A reduction wheel between a small motor and a rotor that lifts 60 g.
- Mesh: nine-tooth nylon pinion, module 0.3, 20° pressure angle, 8.59 mm between centres, reduction 5.33.
- Datum: top face of the lower bush, z = 0. The pinion spans z 1.0 to 4.5.
- Shaft: 2 mm steel, knurled where the wheel sits.
- Bushes: 4 mm across. The next face above is at z 7.2, and takes the rotor's lift through this part.
- Motor: 8 mm can round the pinion's axis, top at z 0.5, or 1.0 if long. Ceiling at z 6 outside a 6.4 mm hole, with two bosses down to z 4.2, 4.8 mm off the axis.
- Duty: up to 7,600 rpm and 6.8 mN·m, little lubrication, light weight.
- 800,000 a year.

Nine teeth times 5.33 gives 48, and module 0.3 makes the wheel 15.0 mm over its tips. Acetal runs well against nylon with little grease, and at this volume it is moulded.

The tooth force is 6.8 mN·m over 7.2 mm, or 0.94 N. With a face of 1.6 mm the tooth root sees less than 12 MPa. The rim lies inside the pinion's length and 0.8 mm or more above the motor.

The hub is 6.8 mm long in a space of 7.2, so it floats by 0.4 mm. That length keeps the wheel square on the shaft, and its top face carries the lift. The bore is 0.08 mm under the shaft, for a press fit on the knurl.

Six spokes, 1 mm wide, save weight. Under them the hub widens to a 5.8 mm flange. The pin gate sits there, outside the bush's 4 mm face and away from the teeth.

The part in CadQuery (millimetres):

```python
"""Spur gear."""

from math import acos, cos, degrees, pi, radians, sin, tan
import cadquery as cq

draft = 1.0
module = 0.3
wheel_teeth = 48
backlash = 0.04
wheel_face = 1.6
wheel_hub_d = 3.8
wheel_hub_length = 6.8
wheel_rim_z = 1.8
wheel_spokes = 6
wheel_flange_d = 5.8  # takes the gate, outside the bush's face
shaft_d = 2
knurl_grip = 0.08


def lean(height, angle=draft):
    return abs(height) * tan(radians(angle))


def polar(r, angle):
    return r * cos(radians(angle)), r * sin(radians(angle))


def turned(*profile):
    """A profile of (radius, z), revolved about Z."""
    return cq.Workplane("XZ").polyline(profile).close().revolve(360, (0, 0), (0, 1))


def post(d, z0, z1):
    """A boss that has its diameter at z0 and narrows toward z1."""
    return turned((0, z0), (d / 2, z0), (d / 2 - lean(z1 - z0), z1), (0, z1))


def seat(d, z0, z1, lead=0.3):
    """A straight bore that opens at z0 with a lead-in."""
    way = 1 if z1 > z0 else -1
    return turned((0, z0), (d / 2 + lead * 0.6, z0), (d / 2, z0 + way * lead), (d / 2, z1), (0, z1))


def gear_outline(teeth, z):
    """Involute teeth of 20 degrees, the first on +X."""
    pitch = module * teeth / 2
    base, tip, root = pitch * cos(radians(20)), pitch + module, pitch - 1.25 * module
    middle = (root + tip) / 2

    def involute(r):
        return tan(acos(base / r)) - acos(base / r)

    def half(r):
        return degrees((pi * module / 2 - backlash / 2) / (2 * pitch) + involute(pitch) - involute(r))

    outline = cq.Workplane("XY", origin=(0, 0, z)).moveTo(*polar(root, -half(root)))
    for k in range(teeth):
        at = 360 * k / teeth
        outline = (
            outline.threePointArc(polar(middle, at - half(middle)), polar(tip, at - half(tip)))
            .lineTo(*polar(tip, at + half(tip)))
            .threePointArc(polar(middle, at + half(middle)), polar(root, at + half(root)))
        )
        if k < teeth - 1:
            outline = outline.lineTo(*polar(root, at + 360 / teeth - half(root)))
    return outline.close()


rim_r = module * wheel_teeth / 2 - 1.3
spoke_start, spoke_end = 1.2, rim_r + 0.3

rim = gear_outline(wheel_teeth, wheel_rim_z).moveTo(0, 0).circle(rim_r).extrude(wheel_face)
spokes = (
    cq.Workplane("XY", origin=(0, 0, wheel_rim_z))
    .polarArray((spoke_start + spoke_end) / 2, 0, 360, wheel_spokes)
    .rect(spoke_end - spoke_start, 1.0)
    .extrude(wheel_face - 0.3)
)
wheel = (
    rim.union(spokes)
    .union(post(wheel_flange_d, wheel_rim_z, 0))
    .union(post(wheel_hub_d, wheel_rim_z, wheel_hub_length))
    .cut(seat(shaft_d - knurl_grip, wheel_hub_length, 0))
)

result = wheel
```
